- Joins two level plates at the end of a robot and holds a foam bumper between them; five stand at each end.
- Plates: 3.4 mm thick, 64 mm apart face to face. Each is held to the pillar by one countersunk M4 × 12 screw on the pillar's axis.
- Foam: fills the gap and is threaded over the pillars, so a thick pillar costs foam.
- Load: when the robot hits a wall, 1,400 N reaches the five together, spread along their height; count on 280 N each.
- Wet and dusty surroundings.
- 1,000 a year.

Each pillar is a short beam under an even sideways load, held at both ends. Taken as simply supported, 280 N over 64 mm bends it by 280 × 64 / 8 = 2,240 N mm. An 8 mm round bar has a section modulus of 50 mm³, so the stress is 45 MPa, far below what 6061-T6 will bear. Even if three pillars took the whole blow, it would be about 75 MPa.

The diameter also has to leave metal round the screws: an M4 thread in 8 mm bar has 2 mm of wall. Each end is tapped 10 mm deep, and the screw reaches 8.6 mm in. The middle stays solid, where the bending is greatest.

It is turned from bar, faced to 64 mm so that the plates lie parallel, and black anodised. Both ends are alike, so it can't be fitted the wrong way up.

The part in CadQuery (millimetres):

```python
"""Bumper pillar."""

from math import radians, tan
import cadquery as cq

PITCH = {3: 0.5, 4: 0.7, 5: 0.8}
DRILL_POINT = 140
THREAD_DEPTH = 10
SHOULDER_H = 64
PILLAR_D = 8


def tapped(size, depth=THREAD_DEPTH):
    """Cutter for a tapped hole going up from the origin. Threads stand at their major diameter."""
    pitch = PITCH[size]
    r = (size - pitch) / 2
    drill_depth = depth + 2 * pitch
    profile = [
        (0, 0),
        (size / 2, 0),
        (size / 2, depth),
        (r, depth),
        (r, drill_depth),
        (0, drill_depth + r / tan(radians(DRILL_POINT / 2))),
    ]
    return cq.Workplane("XZ").polyline(profile).close().revolve(360, (0, 0), (0, 1))


hole = tapped(4)

pillar = (
    cq.Workplane("XY")
    .circle(PILLAR_D / 2)
    .extrude(SHOULDER_H)
    .cut(hole)
    .cut(hole.mirror("XY", (0, 0, SHOULDER_H / 2)))
)

result = pillar
```
